A serving tray hangs out over the front of its two support rails and would tip if someone pressed on its edge. Two small catches under the tray, one at each rail, must hold its rear down, yet let go without tools when the tray is lifted at the front and drawn forward. Each rail is 2 mm thick with its top 1 mm below the tray's underside, and has a slot 3 mm wide and 13 mm long, running fore and aft. The 1 mm between them is the rim of the meat pan, on which the tray rests; on the rails this rim starts 37 mm behind their front ends, and there tray and pan would tip. Two pegs under the tray's front stand in holes in the rails, and keep it from sliding forward until it is lifted. With the tray in place, the catch may use the slot's rear end. Allow 100 N on the tray's front edge, 82 mm ahead of the rails' front ends; the catches are 240 mm behind those ends. Everything is washed daily. 400 a year.

Pressing with 100 N lifts the rear with 100 x (82 + 37) / (240 - 37) = 59 N, or 29 N at each catch. That is small, so the slot decides the size.

The catch is an L-shaped piece laser-cut from 2 mm stainless 304 and welded on edge under the tray. Its shank is 6 mm long in the slot's direction and stands 0.5 mm from the slot's rear end. A toe 4.5 mm long points backward and reaches 4 mm under the rail. The toe's top is 3.6 mm below the tray, which leaves 0.6 mm under the rail for easy entry.

Over its toe the hook is 10.5 mm long and passes the 13 mm slot. In front of the shank 6.5 mm of slot is free, more than the 4 mm that it must move to let go. The toe is 5 mm deep, and bending stays below 20 MPa. Its end corners are rounded by 1 mm.

The part in build123d (millimetres):

```python
"""Tray hook. Its toe lies under the rail: the tray comes off when its front is lifted and it is drawn forward.
The tray's underside is z = -15, the rail's top z = -16. Forward is -y; the rails' front ends are at y = -401."""

from build123d import *

RIGHT = (1, 0, 0)
WALL = 2
TRAY_RAIL_W = -16
HOOK_Y = (-167, -161)
HOOK_TOE = 4.5
PAN_W = (-112, -15)


def outline(corners):
    """A flat face through corners (x, y, z); a fourth number rounds that corner."""
    face = Face(Wire.make_polygon([c[:3] for c in corners]))
    for c in corners:
        if len(c) > 3:
            face = face.fillet_2d(c[3], [face.vertices().sort_by_distance(c[:3])[0]])
    return face


def at_x(x, corners):
    return [(x, *c) for c in corners]


def prism(corners, way, depth, mode=Mode.ADD):
    extrude(outline(corners), depth, dir=way, mode=mode)


(front, back), top, toe = HOOK_Y, PAN_W[1], TRAY_RAIL_W - WALL - 0.6
with BuildPart() as p:
    prism(at_x(-WALL / 2, [(front, top), (back, top), (back, toe), (back + HOOK_TOE, toe, 1), (back + HOOK_TOE, toe - 5, 1), (front, toe - 5, 2)]), RIGHT, WALL)

result = p.part
```
